- Support between a gas manifold and the post that carries it on a cutting tractor. It carries no gas.
- Datum: top of the post, z upward.
- Post: cast aluminium, socket 22 mm across and 30 mm deep. An M6 thread enters it from the side at z = -14. The manifold must turn to any direction and lift off for repair.
- Manifold: a brass block, its underside at z = 15, with a round recess 22 mm across and 4 mm deep. Its other fittings are silver brazed to it in one heat.
- Load: the manifold weighs about 2 kg, and a tug on the hoses may reach 150 N at z = 30.
- Outdoors; 1,000 a year.

Since the block already goes through a brazing heat, the stem joins it there and costs no extra fastening. Brass C360 suits that: it takes the same solder and expands with the block. It does not rust in the post either, but outdoors wet brass makes the aluminium round it corrode, and the oxide can jam so close a fit. The stem therefore goes into the post with a thin coat of oxygen-safe PFPE grease, renewed whenever the manifold is lifted off; ordinary grease must not come near the oxygen fittings.

It is a plain tube 49 mm long: 30 mm in the post, 15 mm of gap and 4 mm in the recess. At 21.9 mm across it leaves the 0.1 mm that solder needs to flow. The same size turns freely in the post's socket until an M6 set screw locks it.

A 16 mm bore cuts the weight from about 157 to 73 g, so there is less metal to bring to brazing heat. The wall of nearly 3 mm still backs the set screw. A 150 N tug bends the stem at the post's top with 4.5 N m, only about 6 MPa.

Turning it from brass tube leaves little to cut, and the ends have 0.5 mm chamfers to enter both sockets.

The model, in build123d:

```python
"""Manifold stem. z points up from half the manifold's height, 30 mm above the top of the post."""

from build123d import *

Z = Vector(0, 0, 1)
PITCH = {3: 0.5, 4: 0.7, 5: 0.8, 6: 1, 8: 1.25, 10: 1.5, 12: 1.75}  # ISO 261, coarse
BRAZE_GAP = 0.1


def steps(start, *lands, edge=0.5):
    """Outline (diameter, z) of a stepped shaft from its lands (diameter, end); lands that stand higher get a chamfer."""
    outline, z = [], start
    for k, (d, end) in enumerate(lands):
        before = lands[k - 1][0] if k else 0
        after = lands[k + 1][0] if k + 1 < len(lands) else 0
        first, last = (max(d - other, 0) / 2 if other > d - 2 * edge - 0.8 else edge for other in (before, after))  # a low step is all chamfer
        outline += [(round(d - 2 * first, 6), z), (round(d, 6), z + first), (round(d, 6), end - last), (round(d - 2 * last, 6), end)]
        z = end
    return list(dict.fromkeys(outline))


TOP_Z = 122
DECK_T = 5
DECK_Z = TOP_Z + DECK_T
POST_H = 132
MANIFOLD_Z = 289
BLOCK_H = 30
STEM_D, STEM_BORE, STEM_SUNK, STEM_DEPTH = 22, 16, 4, 30


def outline(points, plane=Plane.XY):
    return plane * Face(Wire.make_polygon([Vector(*p) for p in points]))


def side_view(points):
    """An outline in x and z."""
    return outline(points, Plane.XZ)


def turn(profile, at=(0, 0, 0), along=Z, mode=Mode.ADD):
    """Revolves an outline (diameter, z) about the line through at."""
    points = [(d / 2, z) for d, z in profile]
    points = [(0, points[0][1])] * (points[0][0] > 0) + points + [(0, points[-1][1])] * (points[-1][0] > 0)
    frame = Plane(origin=at, z_dir=along)
    section = Face(Wire.make_polygon([frame.origin + frame.x_dir * r + frame.z_dir * z for r, z in points]))
    revolve(section, Axis(frame.origin, frame.z_dir), mode=mode)


def cut(profile, at=(0, 0, 0), along=Z):
    turn(profile, at, along, Mode.SUBTRACT)


def groove(grooves):
    for d, start, end in grooves:
        revolve(side_view([(d / 2, start), (d / 2 + 10, start), (d / 2 + 10, end), (d / 2, end)]), Axis.Z, mode=Mode.SUBTRACT)


def drill(holes):
    for hole in holes:
        core = hole.d - (hole.pitch or PITCH[hole.d]) if hole.tap else hole.d
        profile = [(hole.sink, -1), (hole.sink, 0), (hole.d, (hole.sink - hole.d) / 2)] if hole.sink else [(hole.d, -1.5)]
        profile += [(hole.d, hole.tap), (core, hole.tap)] if hole.tap else []
        depth = hole.depth + 0.6 * hole.ream  # the drill goes ahead of the reamer
        cut(profile + [(core, depth), (0, depth + (0 if hole.flat else 0.3 * core))], hole.at, hole.along)


MANIFOLD_STEM = steps(DECK_Z + POST_H - STEM_DEPTH - MANIFOLD_Z, (STEM_D - BRAZE_GAP, STEM_SUNK - BLOCK_H / 2))
profile = MANIFOLD_STEM
inside = [(STEM_BORE, MANIFOLD_STEM[0][1]), (STEM_BORE, MANIFOLD_STEM[-1][1])]
grooves = ()
holes = ()

with BuildPart() as piece:
    turn(profile)
    if inside:
        cut(inside)
    groove(grooves)
    drill(holes)

result = piece.part
```
